Lab staff set speed and time on the sloping steel panel of a tube mixer. This part is the panel's outer skin. Positions are in mm from the middle of the panel's lower edge: across, then up the slope.

- The panel is 384 wide and flat from 0.8 to 60.6 up.
- Digits 48 x 16 at (±50, 42) must be visible through red filters of 53.4 x 22.4, and lamps at (±110, 45.5) through 7.9 mm round ones. The filters lie flush in loose openings, and only this part holds them.
- Six switch buttons, 3.5 across, stand 0.5 above the panel at (±29.5, 16), (±70.5, 16) and (±110, 31). They need 1.6 N over 0.25 mm and must not be held down at rest. Fingers should find each key.
- All other holes, out to 125 mm from the middle, must be sealed against leaked samples and 70% ethanol.
- 1,200 a year, for rooms at 4 to 40 °C.

One film can seal the panel and still let a finger work the switches. It is 0.3 mm PET, which withstands ethanol, heat formed for the keys, then routed to outline and glued on.

At 378 x 58 mm it stays on the flat: 3 mm short of each end and 0.9 mm from the bends above and below.

The windows are 50 x 19 mm, so the digits show with 1 mm or more to spare. The film laps each filter by 1.7 mm all round, which is the glue area that holds it. The 4.5 mm lamp holes have the same lap.

Each key is raised 0.8 mm. The buttons stand 0.5 mm up, so 0.3 mm of play remains and no switch is pressed at rest; a full press is 0.3 + 0.25 = 0.55 mm. Four key tops are 22 x 12.5 mm and two are 16 mm round. Their 45° sides release from the forming tool.

The part in CadQuery (millimetres):

```python
"""Overlay."""

import cadquery as cq

OVERLAY, OVERLAY_R, OVERLAY_V, FILM, EMBOSS = (378, 58), 3, 30.7, 0.3, 0.8
DISPLAYS, WINDOW, WINDOW_R = [(-50, 42), (50, 42)], (50, 19), 1
ARROWS, ARROW, ARROW_R = [(x + side * 20.5, 16) for x, _ in DISPLAYS for side in (-1, 1)], (22, 12.5), 1.5
ROUNDS, ROUND_D = [(-110, 31), (110, 31)], 16
LAMPS, LAMP_D = [(x, 45.5) for x, _ in ROUNDS], 4.5


def key_pads():
    """The six raised keys, standing on z = 0."""
    outline = (
        cq.Sketch()
        .rect(ARROW[0] + 2 * EMBOSS, ARROW[1] + 2 * EMBOSS)
        .vertices()
        .fillet(ARROW_R + EMBOSS)
    )
    arrow = cq.Workplane("XY").placeSketch(outline).extrude(EMBOSS, taper=45).val()
    arrows = cq.Workplane("XY").pushPoints(ARROWS).eachpoint(lambda loc: arrow.moved(loc))
    return (
        cq.Workplane("XY")
        .pushPoints(ROUNDS)
        .circle(ROUND_D / 2 + EMBOSS)
        .extrude(EMBOSS, taper=45)
        .union(arrows)
    )


windows = (
    cq.Workplane("XY")
    .pushPoints(DISPLAYS)
    .rect(*WINDOW)
    .extrude(FILM)
    .edges("|Z")
    .fillet(WINDOW_R)
)
lamps = cq.Workplane("XY").pushPoints(LAMPS).circle(LAMP_D / 2).extrude(FILM)
pads = key_pads()

overlay = (
    cq.Workplane("XY")
    .center(0, OVERLAY_V)
    .rect(*OVERLAY)
    .extrude(FILM)
    .edges("|Z")
    .fillet(OVERLAY_R)
    .cut(windows)
    .cut(lamps)
    .union(pads.translate((0, 0, FILM)))
    .cut(pads)
)

result = overlay
```
